A floor and table fan of 4.1 kg stands on two of these, one under each leg. Datum: the middle of the foot, at floor level; "inboard" is towards the other foot.

- The stand's underside lies 14 mm up. It is 151 mm long fore and aft, centred, and runs inboard. Outboard it keeps its full length to 6 mm, then rounds off to a 38 mm flat at 58 mm.
- Two bosses on the stand, 8.4 mm across, face down at 22 mm height, 45 mm fore and aft and 50 mm inboard. They take 4.2 × 16 mm screws with 8 mm heads, driven from below.
- Two rubber discs, 16 mm across and 4 mm thick, touch the floor 116 mm fore and aft. They must stay in when the fan is lifted.
- Load: up to 140 N on one foot, when someone leans on the fan.
- The same piece must serve left and right. 200,000 a year.

The rubber discs set the length: at ±116 mm they need a foot 262 mm long. It is 136 mm wide at the middle and narrows towards the ends. At 200,000 a year it is an injection moulding in polypropylene, an open shell with 2.5 mm walls and ribs beneath, parted at the sole. It is symmetrical fore and aft, so turning it round makes the other side.

The stand sits in a seat with its floor at 14 mm and 0.3 mm clearance fore and aft. The seat is open inboard for the link. Two hollow wells rise from it to meet the bosses at 22 mm. The screw heads sink into them and clamp 2.5 mm of plastic, well clear of the floor.

Each disc is pressed into a ring with a bore of about 15.1 mm, so the rubber is squeezed and stays in. The ribs behind it stop at 4 mm, and the sole at 1 mm, so only rubber touches the floor.

The model, in CadQuery:

```python
"""Foot."""

from math import cos, radians, sin, tan
import cadquery as cq

WALL, DRAFT = 2.5, 0.6
PIVOT_H = 308
LEG_OUT = 297.5
STAND_Z = 14
LEG_FLAT = 19
LEG_LEAN = 2.5
LEG_SIDE = [(75.5, 8), (72.5, 42), (60.5, 98), (40, 206)]  # half width, height
LEG_WIDEST = (286, 258)  # where the outer face begins to round, at the pivot and at the root
LEG_FULLNESS, LEG_CONTOURS = 2.7, 12  # the outer face is a superellipse in section
LEG_ROOT_OUT = LEG_OUT + (PIVOT_H - STAND_Z) * tan(radians(LEG_LEAN))
FOOT_Y, FOOT_L, FOOT_W, FOOT_END_W, FOOT_CORNER = 252, 262, 136, 74, 22
FOOT_H, FOOT_END_H, FOOT_CROWN_R, FOOT_RIDGE_Y, FOOT_EDGE = 32, 24, 220, -15, 5
SOLE_Z, RUBBER_D, RUBBER_T, RUBBER_X = 1, 16, 4, 116
FOOT_SCREW_X, FOOT_SCREW_Y, WELL_TOP = 45, 202, 22
WELLS = [(x * FOOT_SCREW_X, FOOT_SCREW_Y - FOOT_Y) for x in (-1, 1)]


def polar(r, angle):
    return r * cos(radians(angle)), r * sin(radians(angle))


def slope(height, angle=DRAFT):
    return height * tan(radians(angle))


def turned(*corners):
    """A solid of revolution about Z through (r, z) corners."""
    return cq.Workplane("XZ").polyline(corners).close().revolve(360, (0, 0, 0), (0, 1, 0))


def post(r, z0, z1, draft=DRAFT):
    """A round post of radius r at its tip z1, thicker toward its root z0."""
    return turned((0, z0), (r + slope(abs(z1 - z0), draft), z0), (r, z1), (0, z1))


def rib(length, width, z0, z1):
    """A straight rib along X, of that size at its tip z1, thicker toward its root z0."""
    grow = 2 * slope(abs(z1 - z0))
    return (
        cq.Workplane("XY", origin=(0, 0, z0))
        .rect(length + grow, width + grow)
        .extrude(z1 - z0, taper=DRAFT)
    )


def hoop(r, width, z0, z1):
    """A ring rib, of that width at its root z0 and thinner at its tip z1."""
    tip = width / 2 - slope(abs(z1 - z0))
    return turned((r - width / 2, z0), (r + width / 2, z0), (r + tip, z1), (r - tip, z1))


def leg_rounding():
    """Round a leg's outer face from its widest line: the share of its depth reached, and of its width lost."""
    rays = [polar(1, 90 * k / LEG_CONTOURS) for k in range(LEG_CONTOURS + 1)]
    sizes = [(x ** LEG_FULLNESS + y ** LEG_FULLNESS) ** (1 / LEG_FULLNESS) for x, y in rays]
    return [(y / size, 1 - x / size) for (x, y), size in zip(rays, sizes)]


def foot_body(wall):
    """The crowned foot as a solid, made smaller all round by wall."""
    ridge, drop = FOOT_CROWN_R - wall, 4 * (FOOT_H - FOOT_END_H)
    x, y, end = FOOT_L / 2 - wall, FOOT_W / 2 - wall, FOOT_END_W / 2 - wall
    plan = (
        cq.Sketch()
        .arc((-x + 2, -end), (0, -y), (x - 2, -end))
        .arc((x - 2, -end), (x, 0), (x - 2, end))
        .arc((x - 2, end), (0, y), (-x + 2, end))
        .arc((-x + 2, end), (-x, 0), (-x + 2, -end))
        .assemble()
        .vertices()
        .fillet(FOOT_CORNER - wall)
        .reset()
    )
    crown = (
        cq.Workplane("XZ", origin=(0, FOOT_RIDGE_Y, FOOT_H - FOOT_CROWN_R))
        .moveTo(-FOOT_L, 0)
        .lineTo(-FOOT_L, drop - ridge)
        .threePointArc((0, -ridge), (FOOT_L, drop - ridge))
        .lineTo(FOOT_L, 0)
        .close()
        .revolve(360, (0, 0, 0), (1, 0, 0))
    )
    return (
        cq.Workplane("XY", origin=(0, 0, SOLE_Z - wall))
        .placeSketch(plan)
        .extrude(FOOT_H + 5, taper=3)
        .intersect(crown)
        .faces(">Z")
        .edges()
        .fillet(FOOT_EDGE - wall)
    )


def leg_pocket(wall):
    """The seat of the stand in a foot, made larger all round by wall."""
    half = LEG_SIDE[0][0] + 0.3 + wall
    widest, face = LEG_WIDEST[1] - FOOT_Y, LEG_ROOT_OUT - FOOT_Y
    flank = [
        (half - narrow * (LEG_SIDE[0][0] - LEG_FLAT), widest + depth * (face - widest) + wall * depth)
        for depth, narrow in leg_rounding()[:7]
    ]
    sections = [
        cq.Workplane("XY", origin=(0, 0, z))
        .spline([(x + more, y) for x, y in flank])
        .lineTo(flank[-1][0] + more, FOOT_W)
        .lineTo(0, FOOT_W)
        .lineTo(0, -FOOT_W)
        .lineTo(half + more, -FOOT_W)
        .close()
        .val()
        for z, more in ((STAND_Z - wall, 0), (FOOT_H + 2, 0.3))
    ]
    pocket = cq.Workplane(obj=cq.Solid.makeLoft(sections, True))
    return pocket.union(pocket.mirror("YZ"))


def make_foot():
    room = foot_body(WALL).cut(leg_pocket(WALL))
    # Ribs, and rings for the rubber pads
    room = room.cut(rib(FOOT_L, 1.5, FOOT_H, RUBBER_T))
    for x in (-RUBBER_X, 0, RUBBER_X):
        cross_rib = rib(FOOT_W, 1.5, FOOT_H, RUBBER_T).rotate((0, 0, 0), (0, 0, 1), 90)
        room = room.cut(cross_rib.translate((x, 0, 0)))
    for x in (-RUBBER_X, RUBBER_X):
        room = room.cut(hoop(RUBBER_D / 2 + 0.3, 2.1, FOOT_H, SOLE_Z).translate((x, 0, 0)))

    foot = foot_body(0).cut(leg_pocket(0)).cut(room)
    # Screw wells
    for x, y in WELLS:
        foot = (
            foot.union(post(7, STAND_Z - 1, WELL_TOP, 1).translate((x, y, 0)))
            .cut(post(4.7, SOLE_Z, WELL_TOP - WALL, 1).translate((x, y, 0)))
            .cut(post(2.3, SOLE_Z, WELL_TOP, 0).translate((x, y, 0)))
        )
    return foot


result = make_foot()
```
